In a toroidal mains transformer, a small 24 V control winding lies innermost, and the 230 V winding is wound tightly over it. This part keeps the two apart.

- It goes onto a ring already insulated: bore 80.4 mm, outside 136.6, height 51.6.
- The control winding is one layer, 0.8 mm thick, round the ring's section over a 64° sector.
- Its two sleeved leads come out together at the middle of that sector, at mid-height on the outside. They need a way 8 mm across.
- Past each end of the control winding, at least 6 mm of creepage to the mains winding.
- The mains wire, 2.12 mm aluminium, is pulled tight across the whole sector and must not bear on the control winding's edges.
- Bore room is scarce: the finished windings leave only 36 mm open.
- A cut-out opens at 140 °C, a last-resort fuse at 184 °C.
- 10,000 a year.

Tape suits this barrier: it follows the ring's section closely and can be wound on between the two windings. It is a high-temperature grade, polyimide: the cut-out only acts at 140 °C, and if that doesn't stop the heating, the barrier must still hold at 184 °C, when the fuse opens.

Three laps make 0.3 mm over the control winding. That is thin enough to cost little of the bore, and no single lap has to be faultless.

The wrap covers 84°, so it runs on 10° past each end of the 64° winding. The bore is the tightest place, because the same angle is shortest there: 40.2 x π x 10 / 180 = 7.0 mm, against the 6 asked.

On those run-ons the tape is built up to 1.1 mm, level with the tape over the winding. The mains wire then crosses the control winding's ends on an even bed and doesn't press on their edges.

An 8 mm opening on the outside lets the leads through; there their own sleeving insulates them. It doesn't cover the control winding's turns, which would lie bare under the opening: the mains turns come up to its edge, so only the tape's 0.3 mm of creepage would part the two, against the 6 asked at the ends. So a patch of the same tape, three layers thick and 22 mm square, goes on the turns under the opening before the wrap is made, and reaches (22 - 8) / 2 = 7 mm past it all round. The leads, sleeved from beyond the patch's edge, run between patch and wrap to the opening.

Over the patch the wrap stands 0.3 mm higher; its further bulge over the leads isn't drawn. The step lies on the outside, so it costs nothing of the bore. The mains winding's designer is asked to leave room for it under the turns, 22 mm square and 0.3 mm deep, and deeper by the sleeved leads' thickness wherever they run under the wrap.

The part in build123d (millimetres):

```python
"""Barrier wrap, of polyimide tape, with the patch under its lead opening."""

from build123d import *

CORE_BORE = 82
CORE_D = 135
CORE_H = 50
ON_CORE_WRAP = (0.8, 0.8, 0.8, 0.8, 0.8, 0.8)
ON_SERIES = (22.8, 9.7, 15.7, 9.7, 19, 9.7)
CROWN_D = 96  # the turns pile up toward the bore, and spread from here to the rim
AUXILIARY_T, WRAP_T = 0.8, 0.3
ON_AUXILIARY = tuple(size + AUXILIARY_T for size in ON_CORE_WRAP)
ON_BARRIER = tuple(size + WRAP_T for size in ON_AUXILIARY)
ON_OUTER_WRAP = tuple(size + WRAP_T for size in ON_SERIES)
AUXILIARY_ANGLE, AUXILIARY_ARC, BARRIER_ARC = 300, 64, 84  # angles run round the toroid, from +x
SWITCH_ANGLE = 220
FUSE_ANGLE = 90
SENSOR_RISE = 12
SENSORS = {"cutout": (SWITCH_ANGLE, SENSOR_RISE), "thermostat": (SWITCH_ANGLE, -SENSOR_RISE), "fuse": (FUSE_ANGLE, SENSOR_RISE)}  # angle, height
LEAD_D = 8
TAP_ANGLES, TAP_DROP = {"144": 132, "166": 123, "195": 114, "230 in": 66, "230 out": 57, "214": 48}, 10  # the winding's finish has two leads
LEADS = {**{tap: (angle, -TAP_DROP) for tap, angle in TAP_ANGLES.items()}, "auxiliary": (AUXILIARY_ANGLE, 0), "start": (242, 10),
         "cutout": SENSORS["cutout"], "thermostat": SENSORS["thermostat"]}  # where they leave the outside: angle, height
TOROID_R = CORE_D / 2 + ON_OUTER_WRAP[1]
PATCH_SIDE = 22  # it reaches 7 past the leads' opening all round
PATCH_R = CORE_D / 2 + ON_BARRIER[1]  # outside of the patch, which is as thick as the wrap
DOWN = (Align.CENTER, Align.CENTER, Align.MAX)


def facing(at, way):
    """A place whose z axis points along way."""
    return Location(Plane(at, x_dir=(0, 1, 0) if way[0] else (1, 0, 0), z_dir=way))


def layer_outline(layer):
    """The toroid's half section over one of its layers."""
    bore, outside, crown, rim, inner_r, outer_r = layer
    face = [(CORE_BORE / 2 - bore, CORE_H / 2 + crown), (CROWN_D / 2, CORE_H / 2 + crown), (CORE_D / 2 + outside, CORE_H / 2 + rim)]
    with BuildSketch() as outline:
        Polygon(*[(r, -z) for r, z in face], *reversed(face), align=None)
        if inner_r:
            fillet(outline.vertices().group_by(Axis.X)[0], inner_r)
            fillet(outline.vertices().group_by(Axis.X)[-1], outer_r)
    return outline.sketch


def layer_section(under, over, angle=0):
    with BuildSketch(Plane.XZ.rotated((0, 0, angle))) as section:
        add(layer_outline(over))
        add(layer_outline(under), mode=Mode.SUBTRACT)
    return section.sketch


def sector(over, arc, angle=AUXILIARY_ANGLE):
    """All that lies on the core's wrap, up to a layer, in one part of the ring."""
    with BuildPart() as band:
        revolve(layer_section(ON_CORE_WRAP, over, angle - arc / 2), Axis.Z, arc)
    return band.part


def on_toroid(angle, z, r=TOROID_R):
    """A place on the toroid's outside, y up and z pointing outward."""
    return Rot(0, 0, angle) * facing((r, 0, z), (1, 0, 0))


def lead_patch():
    """The patch on the control winding's turns, and the wrap where it rises over it."""
    with BuildPart() as patch:
        Cylinder(PATCH_R + WRAP_T, CORE_H)
        Hole(PATCH_R - WRAP_T)
        with Locations(on_toroid(*LEADS["auxiliary"])):
            Box(PATCH_SIDE, PATCH_SIDE, TOROID_R, align=DOWN, mode=Mode.INTERSECT)
    return patch.part


def lead_way():
    """The leads' way out through the wrap, from the patch outward."""
    with BuildPart() as opening:
        with Locations(on_toroid(*LEADS["auxiliary"])):
            Cylinder(LEAD_D / 2, ON_OUTER_WRAP[1], align=DOWN)
        Cylinder(PATCH_R, CORE_H, mode=Mode.SUBTRACT)
    return opening.part


with BuildPart() as wrap:
    add(sector(ON_BARRIER, BARRIER_ARC))
    add(lead_patch())
    add(sector(ON_AUXILIARY, AUXILIARY_ARC), mode=Mode.SUBTRACT)
    add(lead_way(), mode=Mode.SUBTRACT)

result = wrap.part
```
